This push button locks a pool cleaner's handle when it is folded. Datum: the handle's pivot axis, with x measured from the machine's middle.

The pivot carries an index wheel, 29.9 mm across, from x 147 to 156; inward of that follow a plain rim, 30 mm across, to x 145, and a flange, 33 mm across. With the handle folded, a notch 2.5 mm deep and 22.2° wide, with radial flanks, faces straight down. The button shows in a window from x 145.1 to 156.5, 35.4 mm long, in a 3 mm ASA wall whose top is 23 mm above the axis. The housing's side wall is at x 156.8 beside the axis.

Pressing moves the latch 3 mm down. A spring, 5.3 mm inside and 12 mm long as fitted, stands on a post whose top is 36 mm below the axis; a peg 4.5 mm high on the post centres it.

Someone may lift the flooded cleaner by the locked handle, which puts 8.7 N m on each latch. Wet, chlorinated; 60,000 a year.

The button moves down, so the tooth sits under the wheel: pressing drops it out of the notch, and the spring lifts it back. The tooth is 21° wide, which leaves 0.6° on each side.

At a radius of 13.75 mm, 8.7 N m makes 633 N. The tooth's root is about 5.5 × 8.4 mm, so it shears at 14 MPa. Glass-filled PBT carries that and keeps its size in water.

A 3 mm sleeve runs round the wheel and carries the tooth. It bears on the rim with 0.2 mm of play on each side, so the wheel itself takes the sideways force. The 8.7 N m goes on into the housing: the button's end bears on the window's end, 21.5 mm above the axis, with 405 N. Over 7 × 3 mm that is 19 MPa, about half of what ASA yields at. The rim takes both forces, about 1,040 N. Its opening is 3.3 mm longer upward, for the travel. A 4.4 mm plate joins sleeve and button, and two small pads slide on the housing's wall.

A peg below centres the spring and meets the post's peg after 3 mm, which ends the stroke. The mould parts on the plate's middle plane.

The model, in CadQuery:

```python
"""Handle latch. Grey button in the housing's shoulder. Its yoke's sleeve carries the tooth, and bears on the index wheel's rim.
Here z runs up from the floor, so the pivot's axis lies at z 210."""

from math import cos, radians, sin
import cadquery as cq

WALL = 3
DRAFT = 0.6
CHEEK_X, CHEEK_TOP = 160.5, 233
PIVOT_Z = 210
INDEX_D = 30
INDEX_X = (147, 156)
INDEX_RIM_X = 145
INDEX_TOOTH = (21, 2.5)
INDEX_ROUND = 0.5
INDEX_PLAY, YOKE, YOKE_HALF, YOKE_SLEEVE = 0.15, 4.4, 28, 3
BUTTON_X, BUTTON_HALF, BUTTON_TRAVEL = (145.3, 156.3), 17.5, 3
YOKE_FOOT, STEM_D, POST_TOP = 186, 4, 174


def both_sides(half):
    """The corners of a symmetric outline from those of its right half."""
    return half + [(-u, v) for u, v in half[::-1]]


def polar(radius, angle):
    return radius * cos(radians(angle)), radius * sin(radians(angle))


def facing(start, s):
    """A workplane on the pivot's axis at x = start, that looks along x (s = 1) or against it (s = -1)."""
    return cq.Workplane(cq.Plane(origin=(start, 0, PIVOT_Z), xDir=(0, s, 0), normal=(s, 0, 0)))


def button_peg():
    """Length of the two pegs in the button's spring, which meet at the end of its travel."""
    return (YOKE_FOOT - POST_TOP - BUTTON_TRAVEL) / 2


x, top, tooth_half = sum(INDEX_X) / 2, CHEEK_TOP + 0.6, (INDEX_X[1] - INDEX_X[0]) / 2 - 0.3
faces, eye = (x - YOKE / 2, x + YOKE / 2), INDEX_D / 2 + INDEX_PLAY
rise = BUTTON_TRAVEL + 0.3


def slot(plane, out):
    """The eye's outline, moved out by out."""
    return plane.center(0, rise / 2).slot2D(2 * (eye + out) + rise, 2 * (eye + out), 90)


corners = both_sides([
    (BUTTON_HALF, top - 2),
    (BUTTON_HALF, top - 4.5),
    (YOKE_HALF, PIVOT_Z + 6),
    (YOKE_HALF, PIVOT_Z - 8),
    (18, YOKE_FOOT),
])
shield = (
    cq.Sketch()
    .polygon(corners + corners[:1])
    .vertices("<Y").fillet(6)
    .reset()
    .vertices("<X or >X").fillet(8)
    .reset()
)

# the eye, with the tooth left standing at its foot
tip = INDEX_D / 2 - (INDEX_TOOTH[1] - 0.05)
left, right = -90 - INDEX_TOOTH[0] / 2, -90 + INDEX_TOOTH[0] / 2
toothed = (
    cq.Sketch()
    .segment((eye, 0), (eye, rise))
    .arc((eye, rise), (0, rise + eye), (-eye, rise))
    .segment((-eye, rise), (-eye, 0))
    .arc((-eye, 0), polar(eye, (left - 180) / 2), polar(eye, left))
    .segment(polar(eye, left), polar(tip, left))
    .arc(polar(tip, left), (0, -tip), polar(tip, right))
    .segment(polar(tip, right), polar(eye, right))
    .arc(polar(eye, right), polar(eye, right / 2), (eye, 0))
    .assemble()
    .vertices(cq.selectors.BoxSelector((-5, -eye - 1, -1), (5, -tip + 1, 1)))
    .fillet(INDEX_ROUND)
    .reset()
)

latch = (
    cq.Workplane("XY", origin=(sum(BUTTON_X) / 2, 0, top - 3.6))
    .box(BUTTON_X[1] - BUTTON_X[0], 2 * BUTTON_HALF, 3.6, centered=(True, True, False))
    .edges("|Z").fillet(2)
)
latch = latch.union(cq.Workplane("YZ", origin=(faces[0], 0, 0)).placeSketch(shield).extrude(YOKE))
for s, end in ((-1, INDEX_RIM_X + 0.3), (1, x + tooth_half)):
    latch = latch.union(slot(facing(x, s), YOKE_SLEEVE).extrude(abs(end - x), taper=DRAFT))
for s in (1, -1):
    latch = latch.cut(facing(x, s).placeSketch(toothed).extrude(tooth_half, taper=-DRAFT))
latch = latch.cut(slot(facing(x - tooth_half, -1), 0.05).extrude(x - tooth_half - INDEX_RIM_X))

# slide on the housing's wall
latch = latch.union(
    facing(faces[1], 1)
    .pushPoints([(YOKE_HALF - 7, 0), (7 - YOKE_HALF, 0)])
    .circle(4 / 2)
    .extrude(CHEEK_X - WALL - 1 - faces[1], taper=DRAFT)
)
latch = latch.union(
    cq.Workplane("XY", origin=(x, 0, YOKE_FOOT - button_peg())).circle(STEM_D / 2).extrude(button_peg() + 1)
)

result = latch
```
